A standard rail-mounting breaker sits in a power strip that has no rail. It is put into a shroud from behind, and this part must hold it there without play. Datum: breaker centre, seat of its rail recess; heights run forward.

- Breaker: 18 mm wide and 81 mm long. The recess is 35.4 mm long, and the breaker reaches 5 mm behind the seat at both sides of it.
- Shroud: two bosses for 2.9 mm tapping screws, 28 mm apart across the breaker, ending at 24.2 mm.
- Housing floor, insulated: 5.5 mm behind the seat.
- Two 3.4 mm wires pass along one side, 13 mm from the centre line, one 8 mm in front of the seat and one 0.4 mm behind it.
- Housing clear width at the bosses: 42 mm.
- Flame-retardant; 10,000 a year.

The cradle is a U-shaped trough that takes the place of the rail. Its floor is 35 mm long and 2 mm thick, so it drops into the 35.4 mm recess, locates the breaker lengthwise and stays 3.5 mm clear of the housing floor. Both ends are open, because the breaker is longer than the recess.

The side walls are 1.5 mm thick and stand 18.2 mm apart at the floor. Outside they are under 22 mm wide, which leaves the wires their way.

At the front, each wall ends in a 2 mm flange, which takes one screw in a 3.2 mm hole. The flanges lie 24 mm from the seat while the bosses end at 24.2 mm. Tightening the screws bends the flanges through that 0.2 mm and keeps the breaker pressed into the shroud.

PC-ABS V0 suits the moulding. The walls have 0.7° of draft and everything pulls straight, so the tool needs no slides.

The part in CadQuery (millimetres):

```python
"""Breaker cradle. Stands in for the rail, and clamps the breaker into the shroud

x runs along the breaker and z forward; z = 0 lies 38 mm in front of the seat of the rail recess.
"""

import math

import cadquery as cq

SHELL = 1.5  # thickness of the side walls
SCREW_HOLE = 3.2
BOSS_D = 6.2
BREAKER_W = 18
RAIL_Z = -38
DIN_RAIL = 35  # the cradle fills the recess for a top-hat rail of EN 60715
CRADLE_Y = 14
CRADLE_Z = -14
CRADLE_T = 2
CRADLE_DRAFT = 0.7


def block(x, y, z):
    """A block of this size at its foot, which widens by the cradle's draft from the first z to the second."""
    height = z[1] - z[0]
    growth = 2 * height * math.tan(math.radians(CRADLE_DRAFT))
    return (
        cq.Workplane("XY", origin=(0, 0, z[0]))
        .rect(x, y)
        .workplane(offset=height)
        .rect(x + growth, y + growth)
        .loft(ruled=True)
    )


def cradle_room():
    return block(DIN_RAIL + 4, BREAKER_W + 0.2, (RAIL_Z, CRADLE_Z))


flange = CRADLE_Z - CRADLE_T
cradle = (
    cq.Workplane("XY", origin=(0, 0, flange))
    .box(DIN_RAIL + 0.6, 2 * CRADLE_Y + BOSS_D, CRADLE_T, centered=(True, True, False))
    .edges("|Z")
    .fillet(2)
    .union(block(DIN_RAIL, BREAKER_W + 0.2 + 2 * SHELL, (RAIL_Z - CRADLE_T, flange)))
    .cut(cradle_room())
    .copyWorkplane(cq.Workplane("XY", origin=(0, 0, CRADLE_Z)))
    .rarray(1, 2 * CRADLE_Y, 1, 2)
    .hole(SCREW_HOLE)
)

result = cradle
```
